This is the floor of a small quadcopter's body, and the rest is built up on it. Datum: midway between the motors, x across, y aft, in mm.

- Four arms, 11.5 wide, lie on top. Their centrelines run from motors at (±116, ±91.5) inward at 30° to x.
- M3 arm screws: (±10, ±35.5), (±18.4, ±26.2), (±30.9, ±42.4).
- M3 posts: (±16.2, −70) and (±10, 101.7).
- Boards on a 30.5 square (M3) or a 20 square (M2), centred at y = 0 and y = 71.2.
- Transmitter cradle, M3: (±18.2, 71.2 ± 15.25).
- Two camera plates, 2.5 thick, at x = ±10.75, each with a tab from y = −82.3 to −76.
- Load: two rotors lift 44 N at y = 91.5, taken off at y = 35.5. A hard landing puts 90 N at y = 97.5.
- The speed controller, 4 above the plate, needs air. Keep the plate light.
- 20,000 a year.

The plate is a beam between the front and rear rotors, and its weakest place is the middle. The moment there is 44 × 56 = 2,460 N mm. I cut windows for air and lightness but keep 14.7 mm of width at y = 0. At 2.5 mm thick that gives 160 MPa. 6061-T6 yields at about 275. The 90 N landing could reach 365, so it needs a test with the top plate helping.

The smallest chevron windows are 1.8 mm wide, narrower than the sheet is thick, which is too slender for a punch. The whole outline is therefore laser-cut from flat sheet.

M3 holes are 3.2 mm and M2 holes 2.2 mm. At the rear bay the 30.5 mm square and the cradle screws lie only 2.95 mm apart, so one short slot serves both. The camera tabs get slots of 2.7 × 6.5 mm with a round relief in each corner, so that a square tab seats fully. Stubs reach out under the arms past their outer screws.

CAD program (CadQuery, mm):

```python
"""Lower plate."""

import math
import cadquery as cq

MOTOR_X, MOTOR_Y, SWEEP = 116, 91.5, 30
CORNERS = [(-1, -1), (1, -1), (1, 1), (-1, 1)]  # front right, front left, rear left, rear right
PLATE_T = 2.5
M3_HOLE, M2_HOLE = 3.2, 2.2
NOSE_POST, ROOT_POST, TAIL_POST = (16.2, -70), (10, 35.5), (10, 101.7)
ROOT_BOLTS = [(18.4, 26.2), (30.9, 42.4)]
STACK, SMALL_STACK, BAY_Y = 30.5, 20, 71.2
CRADLE_BOLT_X = 18.2
CRADLE_BOLTS = [(CRADLE_BOLT_X, BAY_Y + way * STACK / 2) for way in (-1, 1)]


def along(u, v):
    """A point of the rear left arm in the frame: u outward from its motor, v across."""
    c, s = math.cos(math.radians(SWEEP)), math.sin(math.radians(SWEEP))
    return MOTOR_X + u * c - v * s, MOTOR_Y + u * s + v * c


ARM_HALF = 5.75
STUB_U = -94.4
FLARE_U = -109
STUB = [(*along(FLARE_U, -ARM_HALF), 4), (*along(STUB_U, -ARM_HALF), 1.5), (*along(STUB_U, ARM_HALF), 1.5)]
CLAMP_BACK = 40.4
LOWER_NOSE = [(0, -83, 0), (7, -83, 3), (9.5, -85.4, 2), (14.5, -83.5, 6), (18.6, -75, 12), (19.5, -68, 3), (15.8, -63.5, 3)]
LOWER_WAIST = [(21.8, 22, 10), (18, 10, 20)]
LOWER_TAIL = [(18, 41.6, 1.5), (18, 51.5, 1.2), (22, 53, 3), (22, 58.8, 3), (18.2, 60.2, 2), (15.6, 63, 2), (15.6, 79.5, 2), (18.2, 82.3, 2), (22, 83.7, 3), (22, 89.5, 3),
              (17.4, 91, 1.2), (16.3, 100.5, 10), (9, 108.3, 2.5), (3.5, 104, 6), (0, 104, 0)]
CHEVRONS = [(32.3, 9.4, 3.4), (23, 5, 2.2), (15.5, 3.6, 1.8), (10.5, 2.7, 1.8)]  # apex, half span, width; the small ones are widened for the laser's beam
CHEVRON_R, DIAMOND = 0.6, 6.2
LOWER_WINDOWS = [[(1.6, 52.3, 0.8), (6, 53.5, 2.5), (6, 65, 0.8), (1.6, 60.3, 0.8)], [(1.6, 64.3, 0.8), (6, 69, 0.8), (6, 81, 0.8), (1.6, 79.5, 0.8)]]
LOWER_HATCH = [(0, 83.7, 3), (5.7, 87, 2), (4.5, 97.4, 2), (0, 97.4, 0)]
CAMERA_W = 19
LOWER_TAB = (-82.3, -76)
SLOT_PLAY, RELIEF_D = 0.2, 1.3
CHEEK_X = (CAMERA_W + PLATE_T) / 2


def outline(corners):
    """A solid of the plate's thickness inside corners (x, y) or (x, y, radius)."""
    points, runs = [cq.Vector(c[0], c[1]) for c in corners], []
    for k, (corner, p) in enumerate(zip(corners, points)):
        a, b = (points[k - 1] - p).normalized(), (points[(k + 1) % len(points)] - p).normalized()
        half = math.acos(max(-1, min(1, a.dot(b)))) / 2
        r = corner[2] if len(corner) > 2 else 0
        if half > math.pi / 2 - 1e-6:
            continue
        reach = r / math.tan(half)
        runs.append((p + a * reach, p + (a + b).normalized() * (r / math.sin(half) - r), p + b * reach))
    last = runs[-1][2]
    path = cq.Workplane("XY").moveTo(last.x, last.y)
    for start, middle, end in runs:
        path = path.lineTo(start.x, start.y)
        if (end - start).Length > 1e-6:
            path = path.threePointArc((middle.x, middle.y), (end.x, end.y))
    return path.close().extrude(PLATE_T)


def flipped(corners, sx=1, sy=1):
    """The corners mirrored, in an order that runs on round the outline."""
    return [(sx * c[0], sy * c[1], *c[2:]) for c in corners][:: sx * sy]


def both_sides(half):
    """The corners of an outline that is symmetric about the y axis."""
    return half + flipped([c for c in half if c[0]], sx=-1)


def pair(point):
    return [(side * point[0], point[1]) for side in (-1, 1)]


def four(point):
    return [(sx * point[0], sy * point[1]) for sx, sy in CORNERS]


def chevron(apex, span, width):
    step = width * math.sqrt(0.5)
    return outline(both_sides([(0, apex, CHEVRON_R), (span, apex - span, CHEVRON_R), (span - step, apex - span - step, CHEVRON_R), (0, apex - 2 * step, CHEVRON_R)]))


def tab_slot(side, tab):
    """The slot for a camera plate's tab, with a relief in each corner."""
    w, l, inset = PLATE_T + SLOT_PLAY, tab[1] - tab[0] + SLOT_PLAY, RELIEF_D * 0.3
    return (
        cq.Workplane("XY", origin=(side * CHEEK_X, sum(tab) / 2, 0))
        .rect(w, l)
        .extrude(PLATE_T)
        .rarray(w - 2 * inset, l - 2 * inset, 2, 2)
        .circle(RELIEF_D / 2)
        .extrude(PLATE_T)
    )


LOWER_HOLES = [*pair(NOSE_POST), *pair(TAIL_POST), *four(ROOT_POST), *four((STACK / 2, STACK / 2)), *[p for bolt in ROOT_BOLTS for p in four(bolt)]]
SPARE_HOLES = [(x, y + shift) for shift in (0, BAY_Y) for x, y in four((SMALL_STACK / 2, SMALL_STACK / 2))]

crotch = [(LOWER_NOSE[-1][0], -CLAMP_BACK, 1.5)]
edge = LOWER_NOSE + crotch + flipped(LOWER_WAIST[::-1] + STUB, sy=-1) + LOWER_WAIST[::-1] + STUB + LOWER_TAIL
plate = outline(both_sides(edge))
for k, size in enumerate(CHEVRONS):
    for angle in (0, 180) if k < 2 else (0, 90, 180, 270):
        plate = plate.cut(chevron(*size).rotate((0, 0, 0), (0, 0, 1), angle))
plate = plate.cut(outline(both_sides([(0, -DIAMOND, 1.5), (DIAMOND, 0, 1.5), (0, DIAMOND, 1.5)])))
plate = plate.cut(outline(both_sides(LOWER_HATCH)))
for side in (-1, 1):
    for window in LOWER_WINDOWS:
        plate = plate.cut(outline(flipped(window, side)))
    plate = plate.cut(tab_slot(side, LOWER_TAB))

cradle_slots = [(side * (x + STACK / 2) / 2, y) for side in (-1, 1) for x, y in CRADLE_BOLTS]
plate = plate.cut(cq.Workplane("XY").pushPoints(cradle_slots).slot2D(CRADLE_BOLT_X - STACK / 2 + M3_HOLE, M3_HOLE).extrude(PLATE_T))
plate = plate.cut(cq.Workplane("XY").pushPoints(LOWER_HOLES).circle(M3_HOLE / 2).extrude(PLATE_T))
plate = plate.cut(cq.Workplane("XY").pushPoints(SPARE_HOLES).circle(M2_HOLE / 2).extrude(PLATE_T))

result = plate
```
